The rear half of a mobile robot's lower body covers its equipment and gives staff access to it. 100 a year. Heights are from the floor; x runs across and y to the rear from the centre.

- The front half meets it at y = 0.
- Hem at 128 mm: 492 mm wide, 241 mm to the rear. Top at 840 mm: 228 mm wide, 98 mm to the rear. Both are superellipses, exponents 2.35 and 2.2.
- Inside, a frame reaches x = ±140, y = 105 up to 627 mm; connectors reach x = ±138, y = 130 up to 590 mm.
- Two units slide out to the rear: one 210 mm wide from 205 to 385 mm high, one 203 mm wide from 395 to 594 mm.
- A row of controls, 156 x 34 mm, is centred at 690 mm.
- A 60 mm fan blows out at 772 mm; fingers must stay out.
- Knocks from shoes; visible, to be painted.

At 712 mm tall and 100 a year, this shell calls for a cheap tool. I vacuum-form it in ABS, drawn to the rear, with 2 degrees of draft from the seam and a wall of 3.7 mm. The formed shape is closed, and all openings are cut afterwards.

The door opening is 240 mm wide and runs from 184 to 620 mm. That leaves 15 mm at each side of the wider unit, 21 mm under the lower one and 26 mm over the upper one. Its corners have a radius of 24 mm, so that a knock doesn't start a crack there.

The controls get an opening of 166 x 52 mm, with 44 mm of skin left between it and the door. For the fan I drill 37 holes of 6 mm, in rings 8.3 mm apart, square to the skin. They pass about 1,050 mm² of air and keep fingers out without a grille on the outside.

CAD program (CadQuery, mm):

```python
"""Skirt back."""

import math
import cadquery as cq

TRIM = 0.09
SKIRT_ROWS = [(100, 247, -242, 242, 2.35, 2.35), (225, 242, -237, 237, 2.35, 2.35), (340, 232, -227, 227, 2.35, 2.35),
              (445, 218, -213, 213, 2.35, 2.35), (570, 196, -189, 189, 2.35, 2.35), (700, 165, -155, 155, 2.3, 2.3),
              (790, 135, -121, 121, 2.25, 2.25), (840, 114, -98, 98, 2.2, 2.2), (862, 104, -87, 87, 2.2, 2.2)]
HEM_Z = 128
WAIST_Z = 840
SHELL_WALL, DRAFT = 3.7, 2
DOOR_W = 240
DOOR_Z = (184, 620)
DOOR_R = 24
PANEL_Z = 690
PANEL_W = 166
PANEL_H = 52
PANEL_R = 12
FAN_Z = 772
FAN_HOLE = 6
FAN_PITCH = 8.3
Z = cq.Vector(0, 0, 1)
SIDES = (1, -1)
UPRIGHT = cq.Plane((0, 0, 0), xDir=(0, 0, 1), normal=(0, 1, 0))


def polar(radius, angle):
    return radius * math.cos(math.radians(angle)), radius * math.sin(math.radians(angle))


def circle_of(diameter, count, first=45):
    return [polar(diameter / 2, first + 360 * k / count) for k in range(count)]


def even(rows, count):
    """Rows at even steps, on smooth curves that pass through the given ones and never overshoot them."""
    steps = [math.hypot(b[0] - a[0], max(abs(v - u) for u, v in zip(a[1:4], b[1:4]))) for a, b in zip(rows, rows[1:])]
    rates = [[(v - u) / h for u, v in zip(a, b)] for a, b, h in zip(rows, rows[1:], steps)]
    slopes = [rates[0], *([2 * p * q / (p + q) if p * q > 0 else 0 for p, q in zip(a, b)] for a, b in zip(rates, rates[1:])), rates[-1]]
    out = []
    for i in range(count):
        s, k = i * sum(steps) / (count - 1), 0
        while k < len(steps) - 1 and s > steps[k]:
            s, k = s - steps[k], k + 1
        t, h = s / steps[k], steps[k]
        out.append([(1 + 2 * t) * (1 - t) ** 2 * a + t * (1 - t) ** 2 * h * p + t * t * (3 - 2 * t) * b + t * t * (t - 1) * h * q
                    for a, b, p, q in zip(rows[k], rows[k + 1], slopes[k], slopes[k + 1])])
    return out


def arch(s, half, high, fullness, draft):
    """Thirteen even points over one half of a section, which leans in from the parting by the draft."""
    lean, turns = math.tan(math.radians(draft)) * abs(high), [k * math.pi / 400 for k in range(401)]
    rise = [math.sin(t) ** (2 / fullness) if 0 < k < 400 else 0 for k, t in enumerate(turns)]
    fine = [cq.Vector(s, (half - lean * r) * math.copysign(abs(math.cos(t)) ** (2 / fullness), math.cos(t)), high * r)
            for t, r in zip(turns, rise)]
    run = [0]
    for a, b in zip(fine, fine[1:]):
        run.append(run[-1] + (b - a).Length)
    points = [fine[0]]
    for k in range(1, 12):
        d = run[-1] * k / 12
        i = sum(r <= d for r in run) - 1
        points.append(fine[i] + (fine[i + 1] - fine[i]) * ((d - run[i]) / (run[i + 1] - run[i])))
    return [*points, fine[-1]]


def arch_edge(points, draft):
    step, lean = sum((b - a).Length for a, b in zip(points, points[1:])) / 12, math.tan(math.radians(draft))
    ways = [cq.Vector(0, -lean, way * math.copysign(1, points[6].z)).normalized() * step for way in SIDES]
    return cq.Edge.makeSpline(points, tangents=ways, parameters=list(range(13)), scale=False)


def sculpted(rows, plane, count, wall=0, draft=0):
    """A smooth solid through the rows; with a wall, the room inside a shell of that thickness."""
    rows = even(rows, count)
    halves = [[arch(r[0], r[1], r[2 + side], r[4 + side], draft) for r in rows] for side in (0, 1)]

    def inward(net, i, j):
        along = net[min(i + 1, count - 1)][j] - net[max(i - 1, 0)][j]
        across = net[i][j + 1] - net[i][j - 1] if 0 < j < 12 else Z
        normal = along.cross(across).normalized()
        return net[i][j] - normal * (wall * math.copysign(1, normal.y * net[i][j].y + normal.z * net[i][j].z))

    halves = [[[inward(net, i, j) for j in range(13)] for i in range(count)] for net in halves]
    for end in (0, -1):
        s = halves[0][end][0].x
        for net in halves:
            net[end] = [cq.Vector(s, p.y, p.z) for p in net[end]]
    wires = [cq.Wire.assembleEdges([arch_edge(net[i], draft) for net in halves]) for i in range(count)]
    return cq.Solid.makeLoft([wire.moved(cq.Location(plane)) for wire in wires])


def skirt_body(wall=0):
    return cq.Workplane(obj=sculpted(SKIRT_ROWS, UPRIGHT, 12, wall, DRAFT))


def fan_place(body):
    """The place where a line from inside leaves the body, with its z axis along the outward normal."""
    line = cq.Edge.makeLine(cq.Vector(0, 0, FAN_Z), cq.Vector(0, 400, FAN_Z))
    point = cq.Workplane(obj=line.intersect(body.val())).vertices(">Y").val().Center()
    normal = body.faces(">Y").val().normalAt(point)
    return cq.Plane(point, xDir=Z.cross(normal), normal=normal)


def rosette(pitch):
    """A hole in the middle, and three rings of holes round it."""
    return [(0, 0), *(point for k in (1, 2, 3) for point in circle_of(2 * k * pitch, 6 * k, 0))]


def back_opening(width, height, radius, z):
    return cq.Workplane("XZ", origin=(0, 100, z)).rect(width, height).extrude(-200).edges("|Y").fillet(radius)


body = skirt_body()
back = (
    cq.Workplane("XY", origin=(0, TRIM, HEM_Z))
    .box(2000, 300 - TRIM, WAIST_Z - TRIM - HEM_Z, centered=(True, False, False))
)
fan_holes = (
    cq.Workplane(fan_place(body))
    .workplane(offset=2)
    .pushPoints(rosette(FAN_PITCH))
    .circle(FAN_HOLE / 2)
    .extrude(-12)
)

result = (
    body.intersect(back)
    .cut(skirt_body(SHELL_WALL))
    .cut(back_opening(DOOR_W, DOOR_Z[1] - DOOR_Z[0], DOOR_R, sum(DOOR_Z) / 2))
    .cut(back_opening(PANEL_W, PANEL_H, PANEL_R, PANEL_Z))
    .cut(fan_holes)
)
```
